Ten equal weights, five on each side, ballast the flooded pod under a small uncrewed boat's keel, and each must weigh at least 16.5 kg yet stay under 25 kg so that one person can lift it into place. Each stack of five lies against a flat upright steel frame and is held by two M16 rods, which stand 280 mm apart on a level line through its middle. There is room for 630 mm along the boat, 210 mm in height and 106 mm outward from the frame for all five, but the pod's shell closes in on the corners; sea water reaches every face, and 60 pieces are needed a year.

Five weights share 106 mm, so each may be 21 mm thick at most. I take 20 mm stainless plate, which leaves 6 mm over the stack for plates rolled thick and for paint. Lead would need about 30% less volume, but it creeps under clamped nuts and would have to be cast; the room is there, so 316 plate, laser-cut, is the simpler answer.

The plate is 600 x 200 mm, and 2.33 million mm3 at 8 g/cm3 make 18.6 kg. Its corners are rounded to 60 mm because the pod's shell narrows there, and a square corner on the outermost plate would run into it. Two 17.5 mm holes, 140 mm each side of the middle, pass the M16 rods with enough play to thread five plates on one after the other. The plate is symmetrical, so it fits either side and either way round. Paint keeps standing sea water off the faces between the plates.

The part in FreeCAD (millimetres):

```python
"""Ballast plate."""

import FreeCAD as App
import Part
from FreeCAD import Vector

CLEAR = {3: 3.4, 4: 4.5, 5: 5.5, 6: 6.6, 8: 9, 10: 11, 12: 13.5, 16: 17.5, 20: 22}
PLATE = 20
BALLAST = (600, 200)
BALLAST_AT = (3710, 178)
BALLAST_RODS = [(BALLAST_AT[0] + k * 140, BALLAST_AT[1]) for k in (-1, 1)]

plate = Part.makeBox(*BALLAST, PLATE, Vector(-BALLAST[0] / 2, -BALLAST[1] / 2, 0))
corners = [e for e in plate.Edges if e.BoundBox.ZLength > PLATE / 2]
plate = plate.makeFillet(60, corners)
for x, _ in BALLAST_RODS:
    plate = plate.cut(Part.makeCylinder(CLEAR[16] / 2, PLATE, Vector(x - BALLAST_AT[0], 0, 0)))

result = plate
Part.show(result)
```
